- Closes one end of a drum motor, carries the shell on its bearing and passes the drive to it.
- Datum: the shell's end face, inwards positive.
- Shell: 136 outside, bore 132 ±0.02 to a depth of 37. The joint must hold 130 N m and keep oil in.
- Ball bearing 62 outside, 16 wide, at 13 to 29; 2,250 N radial; must stay tight when warm.
- Lip seal 50 x 7 at 2 to 9; labyrinth ring of 54.04 from -6 to 1.5. Both are fitted from outside.
- Geared rim: spigot of 126.9, face at 33, six M4 screws on a 119 circle.
- The pinion that drives the rim turns from 38 inwards. The frame is at -15.
- Jets and detergent outside, oil inside.
- Yearly need: 2,000.

From bar, most of the metal would become swarf, so I have it investment cast in 304 and turn the fits.

A ring of 132.1 presses into the shell, and a lip 1.5 thick stops on its end. A groove of 128.8 for a 2 mm O-ring gives 20% squeeze at 27 deep, past the shell's lead-in.

The bearing seat is 61.965, since 304 grows faster than the bearing: 50 K takes about 0.015 of the grip. A circlip groove follows the bearing. Ring, seal and bearing each get their own shoulder, so none is pressed against another.

Between hub and outer ring the casting is hollowed, with 3 mm radii at the floor. Six 10 mm bosses blended into the wall take the rim's screws, tapped 10 deep. The rim is centred in a recess of 127. Everything ends at 36, 2 mm short of the pinion.

The part in build123d (millimetres):

```python
"""Front housing."""

import math
from build123d import *

def C(size):
    return chamfer, size


def R(size):
    return fillet, size


PRESS = 0.1  # interference of the housings in the shell
MAIN_BEARING = (30, 62, 16)  # ISO 15 6206, clearance C3: bore, outside, width
SEAL_D = 50
SEAL_W = 7
BORE_CLIPS = {62: (2, 65, 2.15, 7.3, 5.5), 42: (1.75, 44.5, 1.85, 5.9, 4.1), 35: (1.5, 37, 1.6, 5.4, 3.4)}  # DIN 472
PITCH = {3: 0.5, 4: 0.7, 5: 0.8}  # ISO metric coarse
SHELL_D = 136
SHELL_BORE, SHELL_SEAT_D, HOUSING_L = 130, 132, 36
BOSS_D, BOSS_H = 98, 6
STOP_T, SEAM = 1.5, 0.3  # the housing's lip, which stops on the end of the shell, and the chamfers where they meet
HOUSING_WEB, HOUSING_HUB_D, HOUSING_INSIDE_D = 5, 72, 123
CORD_GROOVE_D = 128.8
CORD_GROOVE_W = 2.65
CORD_Z = 27
MAIN_Z, MAIN_SEAT_D = 13, MAIN_BEARING[1] - 0.035  # main bearing's outer side, and its seat: P7, tight even when warm, hence C3 play
LABYRINTH_SEAT_D = 54
LABYRINTH_SEAT_Z, SEAL_Z, SEAL_RIB_BORE, BEARING_SHOULDER_D = 1.5, 2, 44, 52  # ring, seal and bearing each have a shoulder
COLLAR_Z = MAIN_Z + MAIN_BEARING[2]
RIM_D = 127
RIM_Z = 33
RIM_SCREW_R, RIM_SCREWS, RIM_TAP_L, RIM_BOSS_D = 59.5, 6, 10, 10
HOUSING_FACE = [(BOSS_D, -BOSS_H, C(0.5)), (BOSS_D, -STOP_T), (SHELL_D, -STOP_T, C(SEAM))]
HOUSING_SEAT = [(SHELL_SEAT_D + PRESS, HOUSING_L, C(0.8)), (SHELL_SEAT_D + PRESS, 0), (SHELL_D, 0, C(SEAM))]
HOUSING_RECESS = [(RIM_D, HOUSING_L, C(0.3)), (RIM_D, RIM_Z), (HOUSING_INSIDE_D, RIM_Z)]
HOUSING_POCKET = [(HOUSING_INSIDE_D, HOUSING_WEB, R(3)), (HOUSING_HUB_D, HOUSING_WEB, R(3))]
HOUSING_BORE = [(MAIN_SEAT_D, HOUSING_L, C(1)), (MAIN_SEAT_D, MAIN_Z), (BEARING_SHOULDER_D, MAIN_Z), (BEARING_SHOULDER_D, MAIN_Z - 1), (SEAL_RIB_BORE, MAIN_Z - 1)]
HOUSING_MOUTH = [(LABYRINTH_SEAT_D, -BOSS_H, C(0.3)), (LABYRINTH_SEAT_D, LABYRINTH_SEAT_Z), (SEAL_D, LABYRINTH_SEAT_Z, C(0.7)),
                 (SEAL_D, SEAL_Z + SEAL_W), (SEAL_RIB_BORE, SEAL_Z + SEAL_W)]


def half_section(corners):
    with BuildSketch(Plane.XZ) as section:
        Polygon(*[(d / 2, z) for d, z, *_ in corners], align=None)
        for d, z, (edge, size) in [corner for corner in corners if len(corner) == 3]:
            edge(section.vertices().sort_by_distance((d / 2, z))[0], size)
    return section.sketch.faces()[0]


def turned(corners):
    with BuildPart() as piece:
        revolve(half_section(corners), Axis.Z)
    return piece.part


def ring(bore, outside, start, length):
    return turned([(bore, start), (outside, start), (outside, start + length), (bore, start + length)])


def corners_on(sketch, d):
    """Where lobes or bosses meet a circle about the axis."""
    return [corner for corner in sketch.vertices() if abs(corner.Y) > 1 and abs(math.hypot(corner.X, corner.Y) - d / 2) < 0.01]


def bore_groove(seat, start):
    return ring(seat - 1, BORE_CLIPS[seat][1], start, BORE_CLIPS[seat][2])


def tapped_hole(size, depth):
    """A blind thread under z = 0, drilled three pitches deeper."""
    core, drilled = size - PITCH[size], depth + 3 * PITCH[size]
    return turned([(0, 0), (size, 0), (size, -depth), (core, -depth), (core, -drilled), (0, -drilled - 0.18 * core)])


def rim_bosses():
    """The bosses for the geared rim's screws, blended into the housing's wall."""
    with BuildSketch() as bosses:
        Circle(SHELL_BORE / 2)
        Circle(HOUSING_INSIDE_D / 2, mode=Mode.SUBTRACT)
        with PolarLocations(RIM_SCREW_R, RIM_SCREWS):
            Circle(RIM_BOSS_D / 2)
        fillet(corners_on(bosses, HOUSING_INSIDE_D), 2)
    return bosses.face()


def housing_body():
    """Both end housings come from one casting."""
    bosses = rim_bosses()
    with BuildPart() as housing:
        revolve(half_section([*HOUSING_FACE, *HOUSING_SEAT[::-1], *HOUSING_RECESS, *HOUSING_POCKET, (HOUSING_HUB_D, HOUSING_L),
                              *HOUSING_BORE, *HOUSING_MOUTH[::-1]]), Axis.Z)
        add(bore_groove(MAIN_BEARING[1], COLLAR_Z), mode=Mode.SUBTRACT)
        extrude(bosses, RIM_Z, dir=(0, 0, 1))
        add(ring(CORD_GROOVE_D, SHELL_D, CORD_Z - CORD_GROOVE_W / 2, CORD_GROOVE_W), mode=Mode.SUBTRACT)
    return housing.part


with BuildPart() as housing:
    add(housing_body())
    hole = tapped_hole(4, RIM_TAP_L)
    with Locations((0, 0, RIM_Z)), PolarLocations(RIM_SCREW_R, RIM_SCREWS):
        add(hole, mode=Mode.SUBTRACT)

result = housing.part
```
